Sixty robots a year each need one support, on the inner face of a 10 mm steel wall, for a head plate that holds a ball screw's thrust bearing. Two M12 screws, 30 mm apart and 12.5 mm from the wall, come down through the head plate and a shim of about 1 mm; they reach about 19 mm into the support. The bearing, 100 mm across, is centred 108 mm beyond the first screw and 51 mm from the wall. At peak drive force the support is pulled upward with 24 kN. The air carries fertiliser dust.

The pull must pass from two screws into a thin wall, so the part is a block with long upright edges to weld along. It is 65 mm wide and 100 mm high. The two sides give about 180 mm of straight weld, which carries 24,000 / 180 = 133 N/mm along its length. The screws pull 12.5 mm off the wall, and that moment of 300 N m adds 300,000 / (2 x 90² / 6) = 111 N/mm across the weld at its ends. Together they make √(133² + 111²) = 173 N/mm, or 49 N/mm² in the 3.5 mm throat of a 5 mm fillet, which S235 bears easily.

Plate of 25 mm puts the threads at mid-thickness, 12.5 mm from the wall. They lie 17 and 47 mm from one edge, and the pad ends 15 mm short of the bearing. The threads are 24 mm deep, more than the screws' 19. S235 is enough and welds to the wall without fuss. Bare, it would rust in the fertiliser dust, so it is painted together with the wall after welding, with the top and the threads masked. The blank is laser-cut, with its lower corners rounded to 10 mm, and the top is faced before tapping.

The model, in build123d:

```python
"""Head pad. y points up, with the top at y = 0; the face at z = 0 lies on the wall."""

from build123d import *

X = Vector(1, 0, 0)
Y = Vector(0, 1, 0)
CUT = Mode.SUBTRACT
PITCH = {4: 0.7, 5: 0.8, 6: 1, 8: 1.25, 10: 1.5, 12: 1.75, 16: 2, 20: 2.5}
TAP_DRILL = {4: 3.3, 5: 4.2, 6: 5, 8: 6.8, 10: 8.5, 12: 10.2, 16: 14, 20: 17.5}


def grid(xs, ys):
    return [(x, y) for x in xs for y in ys]


BAR_T = 25
PAD_L = 65
PAD_BOLTS = (17, 47)


def outline(corners):
    """A polygon; a corner (x, y, r) is rounded."""
    with BuildSketch() as s:
        with BuildLine():
            Polyline(*[c[:2] for c in corners], close=True)
        make_face()
        for x, y, r in (c for c in corners if len(c) > 2):
            fillet(s.vertices().sort_by_distance((x, y, 0))[0], r)
    face = s.sketch.face()
    return face if face.normal_at().Z > 0 else -face


def half_section(corners):
    """Corners (radius, z) of a turned piece, ready to revolve about z."""
    return Plane.XZ * outline(corners)


def facing(origin, normal, x_dir=X):
    return Plane(origin, x_dir=x_dir, z_dir=normal)


def sink(face, points, section):
    """Takes a turned tool (radius, depth) out of the part at points of a face."""
    tool = Solid.revolve(half_section([(0, 0), *[(r, -depth) for r, depth in section]]), 360, Axis.Z)
    with Locations(*[face.location * Pos(*p) for p in points]):
        add(tool, mode=CUT)


def tap(face, points, m, depth, drilled=0):
    """Blind tapped holes, drilled at least three pitches deeper than the thread."""
    r, floor = TAP_DRILL[m] / 2, max(drilled, depth + 3 * PITCH[m])
    sink(face, points, [(m / 2, 0), (m / 2, depth), (r, depth), (r, floor), (0, floor + 0.6 * r)])


with BuildPart() as p:
    extrude(outline([(0, 0), (0, -100, 10), (PAD_L, -100, 10), (PAD_L, 0)]), BAR_T)
    tap(facing((0, 0, BAR_T / 2), Y), grid(PAD_BOLTS, (0,)), 12, 24)

result = p.part
```
